A reducer's cam has to turn with the motor's hub yet shift sideways by 0.15 mm in any direction. This part passes the torque between them, 1.2 N m at most and at up to 750 rpm, in grease.

Cam and hub are steel, and their facing planes are 3 mm apart. The cam's face has a slot 5 wide and 1.6 deep, open at both ends. The hub's face has a driving tongue 1.5 high: two parallel flats 15.97 apart on a 24 mm disc, square to the cam's slot. A 14 mm hub stem runs through the centre. Round the cam, flush with its slotted face, sits a flexible bearing. Its inner ring has a 0.6 wall, and the cam bends it to an oval 27.3 by 26.1 outside, with the short axis along the slot; it must not creep toward the hub. The surrounding cup has a 34 bore. Lost motion matters, because it shows at the output. One per unit, 1,000 units a year.

Sliding under load between two steel parts suggests a softer partner, so the ring is phosphor bronze, turned, with tongue and slot milled.

On one face a 4.97 tongue runs in the cam's slot; on the other a 16 mm slot, square to it, takes the hub's flats. Each pair has 0.03 of room. The flanks are held within 0.012 and gauged in pairs, because both parts at their tight limits would bind.

The 14.3 bore allows the 0.15 shift round the stem and splits the tongue into two lengths, each 4.3 mm along its flanks. At 1.2 N m each carries 1,200 / (2 x 8.85) = 68 N, or about 10.5 MPa on its flank.

The outside is 27. It covers 0.45 of the inner ring's 0.6 wall on the long axis and all of it on the short one, so the rim also serves as that bearing's stop. The slot is 1.6 deep and leaves 1.4 mm of ring beneath it.

The model, in CadQuery:

```python
"""Oldham ring. Its tongue slides in the cam, and its slot, square to that, on the hub's flats. Its rim stops the bearing on the hub's side. z counts from the bearing's far face, so the cam's slotted face is at z = 5, with the hub above."""

import cadquery as cq

FLEX_W = 5
CAM_COLLAR_D = 27
FLOAT = 0.15
OLDHAM_T, TONGUE_H, CAM_SLOT, OLDHAM_SLOT = 3, 1.5, 5, 16
OLDHAM_PLAY = 0.03
CAM_TONGUE = (CAM_SLOT - OLDHAM_PLAY, 22)
STEM_D = 14

CAM_BORE, SLOT_DEPTH = STEM_D + 2 * FLOAT, TONGUE_H + 0.1

oldham = (
    cq.Workplane("XY", origin=(0, 0, FLEX_W))
    .circle(CAM_COLLAR_D / 2)
    .extrude(OLDHAM_T)
    .faces("<Z").workplane()
    .rect(*CAM_TONGUE)
    .extrude(TONGUE_H)
    .faces(">Z").workplane()
    .hole(CAM_BORE)
    .faces(">Z").edges()
    .chamfer(0.3)
    .faces(">Z").workplane()
    .rect(2 * CAM_COLLAR_D, OLDHAM_SLOT)
    .cutBlind(-SLOT_DEPTH)
)

result = oldham
```
